Design the rocker that carries a pulley shaft and swings it between a forward and a reverse gear. It works under water. We need 100,000 a year. In mm, in forward: x outward from the machine's middle, y from the shaft, z from the floor.

The shaft lies along x at z 114, in two bushes: 12 x 14 x 10 from x 102.5, and 10 x 12 x 10 from x 165.3. The rocker turns on two 4 mm pins along y at x 170, z 109, whose inner ends are at y ±6.2. Lever arms start at y ±9.6. It rocks 6.9°, inner end down.

A cover edge at z 104, y ±13.2 stops it in forward, and a ledge in bays (x 106 to 114.5, y to ±29.9) in reverse; the ledge lies at z 94 at x 109.5 and rises outward at 6.9°. Case walls, at y ±21 at z 104 and leaning in 0.6° below it, should guide it. A 3 N spring pushes up at (110, 26.2), z 101.4. A lever's arch, crown at z 124.1, presses it down and needs 1.7 clearance in forward. A jammed track pulls at x 192 with 65 N down and 55 N along y, while the gear at x 97 pushes about 75 N the other way along y.

The two bushes are 53 mm apart, so a tube joins them and keeps them in line. Its radius is 8.4 mm at the inner end, which leaves the 1.7 mm under the lever's arch, and tapers to 7.8 outward. The bush seats are 0.04 mm tight.

Pivot bosses end at y ±9.4, just inside the lever arms. Each has a blind 4.2 mm bore, 3.3 mm deep, so the pins never reach the shaft.

At the inner end a 3 mm web hangs across the case and runs between its walls with about 0.3 mm a side. That guides the rocker far from its pivot, where a small twist would spoil the gear mesh. A bar 6 mm wide and 3 thick reaches out to y ±29.3. Its top meets the cover, its ends meet the ledges, and the spring pushes under one end.

ABS moulds this in one piece. The tool parts along the tube, with a slide from each end for the bush seats.

CAD program (FreeCAD, mm):

```python
"""Shifter. The boss that rocks the pulley shaft from one bevel to the other. The ends of its bar meet the two stops; its web is guided by the case's walls."""

import math
import FreeCAD as App
import Part
from FreeCAD import Vector

FIT = 0.04  # a light grip: each bush seat is so much narrower than its bush, on the diameter
PULLEY_Z = 114
SPLIT_Z = 104  # the case and its cover meet in this plane
CASE_HALF = 21
TUNNEL_R = 13.2
PIN_D = 4
PIN_BORE = PIN_D + 0.2
PIVOT_X, PIVOT_Z = 170, (PULLEY_Z + SPLIT_Z) / 2
SHIFTER_X = 102.5
SHIFTER_R = 8.4
BOSS_HALF = 9.4
BAR_X, BAR_WIDTH, BAR_HALF, BAR_THICK, BAR_DRAFT, GUIDE_PLAY = 109.5, 6, 29.3, 3, 0.6, 0.4
SHAFT_SHOULDER_X = 175.5
BUSH_LENGTH, INNER_BUSH, OUTER_BUSH = 10, (12, 14), (10, 12)  # bore and outside; the pulley shaft runs in them
OUTER_BUSH_X = SHAFT_SHOULDER_X - 0.2 - BUSH_LENGTH


def slope(degrees):
    return math.tan(math.radians(degrees))


def oblong(u0, u1, v0, v1):
    return [(u0, v0), (u1, v0), (u1, v1), (u0, v1)]


def contour(points, y, inset=0.0):
    """The corners of a counterclockwise outline (x, z) at y, moved inward by inset."""
    spots = [Vector(x, y, z) for x, z in points]
    corners = []
    for k, here in enumerate(spots):
        come = (here - spots[k - 1]).normalize()
        go = (spots[(k + 1) % len(spots)] - here).normalize()
        left = Vector(-come.z - go.z, 0, come.x + go.x)
        corners.append(here + left * (inset / (1 + come.dot(go))))
    return corners


def pad(points, end, draft):
    """An outline (x, z) extended along Y from the middle to end; with draft it narrows toward end."""
    first = contour(points, 0)
    last = contour(points, end, abs(end) * slope(draft))
    outlines = [first, last]
    for k in range(len(first)):
        outlines.append([first[k - 1], first[k], last[k], last[k - 1]])
    faces = [Part.Face(Part.makePolygon(corners + corners[:1])) for corners in outlines]
    return Part.makeSolid(Part.Shell(faces))


def bar_faces(y):
    """The heights of the underside and the top of the shifter's bar, so far from its middle; the top lies on the cover at the tunnel's edge."""
    top, lean = SPLIT_Z + TUNNEL_R * slope(BAR_DRAFT), y * slope(BAR_DRAFT)
    return top - BAR_THICK + lean, top - lean


def shifter_bores():
    """From the inner end the seat of one bush and the room round the shaft; from the outer end the seat of the other."""
    inner, outer = (INNER_BUSH[1] - FIT) / 2, (OUTER_BUSH[1] - FIT) / 2
    floor, end = SHIFTER_X + BUSH_LENGTH, OUTER_BUSH_X + BUSH_LENGTH
    profile = [
        (0, SHIFTER_X), (inner + 0.3, SHIFTER_X), (inner, SHIFTER_X + 1), (inner, floor), (inner - 0.5, floor),
        (outer - 0.5, OUTER_BUSH_X), (outer, OUTER_BUSH_X), (outer, end - 1), (outer + 0.3, end), (0, end)]
    corners = [Vector(x, 0, PULLEY_Z + r) for r, x in profile]
    face = Part.Face(Part.makePolygon(corners + corners[:1]))
    return face.revolve(Vector(0, 0, PULLEY_Z), Vector(1, 0, 0), 360)


(under, top), web = bar_faces(0), (SHIFTER_X + 0.3, SHIFTER_X + 3.3)
angle = [(web[0], top), (web[0], top - 8.5), (web[1], top - 8.5), (web[1], under), (BAR_X, under), (BAR_X, top)]

boss = Part.makeCone(SHIFTER_R, SHIFTER_R - 0.6, SHAFT_SHOULDER_X - 0.2 - SHIFTER_X, Vector(SHIFTER_X, 0, PULLEY_Z), Vector(1, 0, 0))
added, bores = [], [shifter_bores()]
for way in (1, -1):
    added.append(Part.makeCone(7.8 / 2, 7.8 / 2 - BOSS_HALF * slope(0.6), BOSS_HALF, Vector(PIVOT_X, 0, PIVOT_Z), Vector(0, way, 0)))
    added.append(pad(oblong(*web, under, PULLEY_Z), way * 7, BAR_DRAFT))
    added.append(pad(angle, way * (CASE_HALF - GUIDE_PLAY), BAR_DRAFT))
    added.append(pad(oblong(BAR_X - BAR_WIDTH / 2, BAR_X + BAR_WIDTH / 2, under, top), way * BAR_HALF, BAR_DRAFT))
    bores.append(Part.makeCylinder(PIN_BORE / 2, 3.3, Vector(PIVOT_X, way * BOSS_HALF, PIVOT_Z), Vector(0, -way, 0)))

part = boss.multiFuse(added).removeSplitter()
for bore in bores:
    part = part.cut(bore)

result = part.removeSplitter()
Part.show(result)
```
